This is the rear part of the outer shell round a mobile medical cart's base. Heights are from the floor, other positions from the column's axis.
- It continues the front shell at a seam 65 mm ahead of the axis. There the shell is 856 mm wide at its rim, 50 mm up; its sides lean in by 9° and step in by 8 mm some 330 mm up, and its top lies at 440 mm.
- It rests on four posts at (±186, ±65): shoulders 25 mm wide at 437 mm, necks 12 mm wide up to 440.6 mm.
- M4 threads in the front shell lie 13 mm behind the seam, two a side, 99 and 238 mm up, which is 140 mm apart along the wall.
- A 300 x 150 mm column and a 120 x 60 mm pillar, 160 mm behind it, pass through. Both stay standing when the part comes off.
- A 430 x 220 mm cover stands on top round the column, and should hide its opening. A lip at its rear reaches to 4.5 mm from the pillar. The cover and its brackets, which are screwed to the posts, come off before this part.
- Brake levers inside reach 260 mm behind the axis.
- It is wiped with disinfectant. 20 a year.

A large, thin skin at 20 a year suits vacuum forming: ABS over one tool, then routed, drilled and painted. The skin is to be 3 mm thick and has some 2.3 times the area of its footprint, so I start from 7 mm sheet and blow it up before the tool rises, so that it thins evenly. Two tails are formed at once, seam to seam, which saves drawing a front wall. The first pair is measured: at the posts the top may be 3.6 mm thick at most, the height of the necks. The 9° lean that the seam demands also serves as draft, and I round the top edge to 80 mm so that the sheet is not drawn thin there.

The part has to leave past a standing column and pillar. I cut a 348 x 172 mm opening round the column, which the seam leaves open at the front, and run a 124 mm slot from it back past the pillar. The tail lifts 5 mm off the 3.6 mm high necks and then draws straight to the rear. The column's opening stays 41 mm inside the cover at the sides and 24 mm at the rear.

The post holes are 13 mm for 12 mm necks. The seam runs through the front pair, so each shell has half of them. Four 4.5 mm holes in the sides take the screws into the front shell.

The part in build123d (millimetres):

```python
"""Base tail. The origin lies on the floor, 310 mm ahead of the column's axis; y runs to the rear and z up."""

import math
from functools import cache
from build123d import *

COVER_WALL = 3
BASE_RIM, BASE_TOP, BASE_LEAN, BASE_EDGE = 50, 440, 9, 80
BASE_PLAN = ((362, -635, 10), (425, -60, 1200), (415, 590, 190))  # right half: x, y, corner radius
BASE_CROWN_Y = 1000  # the top is turned about an upright axis here
BASE_NOSE, BASE_CREST = (-372, 112, 222), (190, -460, 900)  # y, z, radius
BASE_TAIL_Y, BASE_TAIL = -300, (755, 140)  # the rear falls away about an upright axis here: from this distance, with this radius
SIDE_PANEL_OUT, SIDE_PANEL_DOWN = 8, 105
SHELL_PLAY = 0.6
SHELL_SEAM_Y, SHELL_LAP = 245, (50, 200, 8)  # the front of the shell draws off here, which opens the electronics
COLUMN_Y = 310
UPPER_COVER = (390, 170, 925, 1704)
PILLAR_TUBE = (120, 60, 4)
MAST_CAP = (340, UPPER_COVER[1] - 2 * COVER_WALL, 20)
PILLAR_Y = 470
CLEAR = {2: 2.4, 3: 3.4, 4: 4.5, 5: 5.5, 6: 6.6, 8: 9, 10: 11, 12: 13.5, 16: 17.5}
CENTRE = ((0, 0),)
SIDE = Plane.XZ  # x, z; its normal is -y


def grid(xs, ys, about=(0, 0)):
    return [(about[0] + x, about[1] + y) for x in xs for y in ys]


def corners(w, h, about=(0, 0)):
    return grid((-w / 2, w / 2), (-h / 2, h / 2), about)


def mirrored(*half):
    """A right half, from front to rear, with its left half."""
    return [*half, *((-x, *rest) for x, *rest in reversed(half))]


SHELL_POSTS = corners(372, 130)
LAP_SCREWS = grid((13,), (-70, 70))


def wrap(*circles):
    """The outline of a taut band round circles (x, y, r), taken anticlockwise. A negative radius makes a hollow curve."""
    touch = lambda c, heading: Vector(c[0] + c[2] * math.sin(heading), c[1] - c[2] * math.cos(heading))
    pairs = list(zip(circles, circles[1:] + circles[:1]))
    headings = [math.atan2(b[1] - a[1], b[0] - a[0]) + math.asin((a[2] - b[2]) / math.dist(a[:2], b[:2])) for a, b in pairs]
    edges = []
    for (a, b), before, heading in zip(pairs, headings[-1:] + headings, headings):
        if a[2]:
            sweep = (heading - before) % math.tau - math.tau * (a[2] < 0)
            edges.append(Edge.make_three_point_arc(touch(a, before), touch(a, before + sweep / 2), touch(a, heading)))
        if (touch(a, heading) - touch(b, heading)).length > 1e-6:
            edges.append(Edge.make_line(touch(a, heading), touch(b, heading)))
    return Face(Wire(edges))


def inset(circles, by):
    return [(x, y, r - by) for x, y, r in circles]


def corner_circles(*points):
    """The circles that round the corners (x, y, r) of an anticlockwise polygon."""
    circles = []
    for before, (x, y, r), after in zip(points[-1:] + points, points, points[1:] + points[:1]):
        a, b = (Vector(p[0] - x, p[1] - y).normalized() for p in (before, after))
        centre = Vector(x, y) + (a + b) * (r / abs(a.cross(b).Z))
        circles.append((centre.X, centre.Y, math.copysign(r, -a.cross(b).Z)))
    return circles


def rounded(*points):
    return wrap(*corner_circles(*[(*p, 0)[:3] for p in points]))


def rect(x0, x1, y0, y1, r=0.0):
    return rounded((x0, y0, r), (x1, y0, r), (x1, y1, r), (x0, y1, r))


def plate(w, h, r=0.0, about=(0, 0)):
    return rect(about[0] - w / 2, about[0] + w / 2, about[1] - h / 2, about[1] + h / 2, r)


def pad(sketch, z0, z1, on=Plane.XY, mode=Mode.ADD):
    extrude(on.offset(min(z0, z1)).location * sketch, amount=abs(z1 - z0), dir=on.z_dir, mode=mode)


def pocket(sketch, z0, z1, on=Plane.XY):
    pad(sketch, z0, z1, on, Mode.SUBTRACT)


def boss(d, z0, z1, points=CENTRE, on=Plane.XY, mode=Mode.ADD):
    with Locations(*(on.location * Pos(x, y, (z0 + z1) / 2) for x, y in points)):
        Cylinder(d / 2, abs(z1 - z0), mode=mode)


def drill(d, z0, z1, points=CENTRE, on=Plane.XY):
    boss(d, z0, z1, points, on, Mode.SUBTRACT)


@cache
def base_form(by, bottom):
    """The base's outside, or the face that lies so far inside it."""
    lean = math.radians(BASE_LEAN)

    def mound(out, down, edge):
        with BuildPart() as body:
            plan = inset(corner_circles(*mirrored(*BASE_PLAN)), by / math.cos(lean) - out - (BASE_RIM - bottom) * math.tan(lean))
            plan[0], plan[-1] = ((x - math.copysign(90 - r, x), y - 150, 90) for x, y, r in (plan[0], plan[-1]))
            extrude(Pos(0, 0, bottom) * wrap(*plan), amount=BASE_TOP + 10 - bottom, dir=(0, 0, 1), taper=BASE_LEAN)
            nose, crest = ((BASE_CROWN_Y - y, z, r - by - down) for y, z, r in (BASE_NOSE, BASE_CREST))
            side = wrap((0, -800, 0), (nose[0] + nose[2] + 150, -800, 0), nose, crest, (0, BASE_TOP - by - down, 0))
            revolve(Pos(0, BASE_CROWN_Y) * SIDE.location * side, Axis((0, BASE_CROWN_Y, 0), (0, 0, 1)), mode=Mode.INTERSECT)
            if not down:
                flat, r = BASE_TAIL
                side = wrap((0, -800, 0), (flat + r + 400, -800, 0), (flat, BASE_TOP - r, r - by), (0, BASE_TOP - by, 0))
                revolve(Pos(0, BASE_TAIL_Y) * SIDE.location * side, Axis((0, BASE_TAIL_Y, 0), (0, 0, 1)), mode=Mode.INTERSECT)
            walls = [f for f in body.faces() if abs(f.normal_at().Z - math.sin(lean)) < 1e-3]
            fillet([e for f in walls for e in f.edges() if e.center().Z > bottom + 1 and sum(e in g.edges() for g in walls) == 1], edge - by)
        return body.part

    return mound(0, 0, BASE_EDGE) + mound(SIDE_PANEL_OUT, SIDE_PANEL_DOWN, 26)


def column_opening():
    return plate(MAST_CAP[0] + 8, MAST_CAP[1] + 8, 8)


def pillar_opening():
    """It runs into the column's opening, so that the tail draws off to the rear."""
    half = PILLAR_TUBE[0] / 2 + 2
    return rect(-half, half, MAST_CAP[1] / 2 - 12, PILLAR_Y - COLUMN_Y + PILLAR_TUBE[1] / 2 + 11, 8)


def shell_side(side):
    """On the inside of the shell's side at the seam, a glue line off it: x runs to the rear and z inward."""
    (x0, y0, _), (x1, y1, _) = BASE_PLAN[1:]
    out, skew = SIDE_PANEL_OUT - COVER_WALL / math.cos(math.radians(BASE_LEAN)), math.degrees(math.atan2(x0 - x1, y1 - y0))
    wall = Pos(side * x0, y0, BASE_RIM) * Rot(0, 0, side * skew) * Pos(side * out, SHELL_SEAM_Y - y0, 0) * Rot(0, -side * BASE_LEAN, 0)
    return wall * Plane((-side * 0.1, 0, 20 + SHELL_LAP[1] / 2), (0, 1, 0), (-side, 0, 0)).location


def shell_half(way):
    with BuildPart() as shell:
        add(base_form(0, BASE_RIM - 30))
        add(base_form(COVER_WALL, BASE_RIM - 40), mode=Mode.SUBTRACT)
        pocket(plate(2000, 2000), BASE_RIM - 50, BASE_RIM)
        top = Plane((0, COLUMN_Y, BASE_TOP))
        pocket(column_opening(), 1, -20, top)
        pocket(pillar_opening(), 1, -30, top)
        drill(13, 1, -20, SHELL_POSTS, top)
        split(bisect_by=Plane((0, SHELL_SEAM_Y + way * SHELL_PLAY / 2, 0), z_dir=(0, way, 0)))
    return shell.part


@cache
def make_base_tail():
    with BuildPart() as tail:
        add(shell_half(1))
        for side in (-1, 1):
            drill(CLEAR[4], 1, -2 * COVER_WALL, LAP_SCREWS, Plane(shell_side(side)))
    return tail.part


result = make_base_tail()
```
